The shaft of a direct-drive servomotor carries the rotor between two bearings and a belt pulley in front. Positions are from the motor's mounting face, rearward positive.

- Output: 14 h6, from -30 mm to 0, with an M5 centre thread to DIN 332 DS. Runout at most 0.035 mm.
- Belt: 225 N across at -15 mm, 43 N along, 2.5 N m peak, 3,000 rpm.
- Front bearing: 15 mm bore, 5 to 14 mm, fixed both ways; a snap ring 1.2 mm thick sits before it in a 14.4 mm groove.
- Rear bearing: 12 mm bore, 57.5 to 65.5 mm.
- Rotor core: bore 18.97 to 19.025 mm, from 21.5 to 46.5 mm, pressed on from the rear.
- Brass balance plates, bore 17.5 JS7, 2.5 mm thick, against both ends of the core.
- The encoder magnet's holder has a 5 mm stem, 6 mm long, and rests on the shaft's end at 66.5 mm.

Bending stress peaks in the relief under the front bearing's rear edge. The rear one carries 106 N, and 106 x 48.8 mm on a 14.6 mm section gives 17 MPa. Plain C45 is ample, so the fits decide the shape.

It is turned from both ends and ground between centres, which puts output, bearings and core on one axis. The core's seat is knurled and its crests are ground to 19.05 mm, tight on every bore in the range. The plates' seats are plain, 17.54 mm. Being smaller than the knurl, they let each plate come from its own end without crossing it.

The front plate's seat is also the bearing's shoulder at 14 mm. The groove before the bearing is 1.3 mm wide for the snap ring. At the rear the shaft steps from 15 to 12 mm. Reliefs 0.2 mm deep free the grinding wheel at the shoulders. The rear bore is 5 mm across and 7 mm deep, with a 60-degree mouth that serves as the grinding centre.

The part in CadQuery (millimetres):

```python
"""Shaft."""

import math
import cadquery as cq

LEAD_IN = 0.4
FLANGE_T = 9
FRONT_BEARING = (15, 32, 9)  # 6002: bore, outside, width
FRONT_BEARING_AT = 5
CIRCLIP_AT = FRONT_BEARING_AT + FRONT_BEARING[2]
CIRCLIP_GROOVE_W = 1.3
HOUSING_LENGTH = 41
SHIELD_AT = FLANGE_T + HOUSING_LENGTH
REAR_BEARING = (12, 28, 8)  # 6001
REAR_BEARING_AT = 7.5
SHEET_T = 0.5
SHEETS = 50
STACK = SHEETS * SHEET_T
STACK_AT = 21.5
CORE_BORE = 19
PLATE_T = 2.5
PLATE_BORE = 17.5  # each plate comes from its own end of the shaft, and never meets the knurl
SHAFT_D = 14  # h6
SHAFT_OUT = 30
SHAFT_CHAMFER = 0.5
CENTRE_HOLE = (8.5, 5.3, 4, 12.5, 17)  # DIN 332 DS M5: mouth, throat, their depth, thread depth, drilled depth
CENTRE_THREAD = (5, 0.8)
BEARING_FIT = 0.01  # k5
CORE_FIT = 0.05  # over the knurl, whose crests are ground to size
CORE_LEAD = (0.3, 0.8)  # width, length
PLATE_FIT = 0.04  # which brass bears without yielding
SNAP_RING = (14.4, 1.75, 1.2)  # SW 15, before the front bearing; takes a knock on the shaft's end: groove, width, thickness
SNAP_GROOVE_AT = FRONT_BEARING_AT - CIRCLIP_GROOVE_W
REAR_SHOULDER_D = 15
GRIND_RELIEF = (1.3, 0.2)  # width, depth
CORE_SEAT = (STACK_AT - PLATE_T, STACK_AT + STACK + PLATE_T)
REAR_SEAT_AT = SHIELD_AT + REAR_BEARING_AT
SHAFT_END = 66.5
STEM_D = 5  # of the magnet holder
STEM_HOLE_DEPTH = 7


def slope(degrees):
    return math.tan(math.radians(degrees))


def turned(points):
    """A closed half section through (radius, z), revolved about Z."""
    return cq.Workplane("XZ").polyline(points).close().revolve(360, (0, 0, 0), (0, 1, 0))


def blind_hole(d, depth, wider=None):
    """A drilled hole from z = 0 down, with the drill's point; wider: diameter and depth to which it is tapped or reamed."""
    hole = turned([(0, 0), (d / 2, 0), (d / 2, -depth), (0, -depth - d / 2 * slope(20))])
    if wider:
        hole = hole.union(cq.Workplane("XY").circle(wider[0] / 2).extrude(-wider[1]))
    return hole


FRONT_SEAT_R, REAR_SEAT_R, CORE_SEAT_R = (FRONT_BEARING[0] + BEARING_FIT) / 2, (REAR_BEARING[0] + BEARING_FIT) / 2, (CORE_BORE + CORE_FIT) / 2
PLATE_SEAT_R = (PLATE_BORE + PLATE_FIT) / 2
GRIND_RELIEFS = [(SHAFT_D / 2, -GRIND_RELIEF[0]), (FRONT_BEARING[0] / 2, CIRCLIP_AT - GRIND_RELIEF[0]), (REAR_BEARING[0] / 2, REAR_SEAT_AT)]
STEM_MOUTH_D = 6.5  # a 60 degree centre, for grinding


def shaft_front():
    """(radius, z) from the output end to the core. The front plate's seat is the bearing's shoulder too."""
    end_r, seat_r = SHAFT_D / 2, FRONT_SEAT_R
    return [(end_r - SHAFT_CHAMFER, -SHAFT_OUT), (end_r, SHAFT_CHAMFER - SHAFT_OUT), (end_r, 0), (seat_r - 0.3, 0), (seat_r, 0.3),
            (seat_r, CIRCLIP_AT), (PLATE_SEAT_R - 0.25, CIRCLIP_AT), (PLATE_SEAT_R, CIRCLIP_AT + 0.5), (PLATE_SEAT_R, STACK_AT)]


def shaft_rear():
    """The same from the encoder's end, over the core's seat."""
    seat_r, core_r, core_end = REAR_SEAT_R, CORE_SEAT_R, STACK_AT + STACK
    return [(seat_r - LEAD_IN, SHAFT_END), (seat_r, SHAFT_END - LEAD_IN), (seat_r, REAR_SEAT_AT), (REAR_SHOULDER_D / 2, REAR_SEAT_AT),
            (REAR_SHOULDER_D / 2, CORE_SEAT[1] + 1), (PLATE_SEAT_R - LEAD_IN, CORE_SEAT[1] + 1), (PLATE_SEAT_R, CORE_SEAT[1]), (PLATE_SEAT_R, core_end),
            (core_r - CORE_LEAD[0], core_end), (core_r, core_end - CORE_LEAD[1]), (core_r, STACK_AT)]


def centre_cone(mouth_d):
    return turned([(0, 0), (mouth_d / 2, 0), (0, -mouth_d / 2 / slope(30))])


def make_shaft():
    mouth, throat, throat_depth, thread_depth, drilled_depth = CENTRE_HOLE
    shaft = turned([(0, -SHAFT_OUT), *shaft_front(), *shaft_rear()[::-1], (0, SHAFT_END)])
    width, depth = GRIND_RELIEF
    for r, z in GRIND_RELIEFS:
        shaft = shaft.cut(turned([(r - depth, z), (r + 0.1, z), (r + 0.1, z + width), (r - depth, z + width)]))
    groove_r = SNAP_RING[0] / 2
    shaft = shaft.cut(turned([(groove_r, SNAP_GROOVE_AT), (SHAFT_D, SNAP_GROOVE_AT), (SHAFT_D, FRONT_BEARING_AT), (groove_r, FRONT_BEARING_AT)]))
    for tool in (
        centre_cone(mouth),
        blind_hole(throat, throat_depth),
        blind_hole(CENTRE_THREAD[0] - CENTRE_THREAD[1], drilled_depth, (CENTRE_THREAD[0], thread_depth)),
    ):
        shaft = shaft.cut(tool.rotate((0, 0, 0), (1, 0, 0), 180).translate((0, 0, -SHAFT_OUT)))
    for tool in (
        centre_cone(STEM_MOUTH_D),
        blind_hole(STEM_D - 0.2, STEM_HOLE_DEPTH + 1, (STEM_D, STEM_HOLE_DEPTH)),
    ):
        shaft = shaft.cut(tool.translate((0, 0, SHAFT_END)))
    return shaft


result = make_shaft()
```
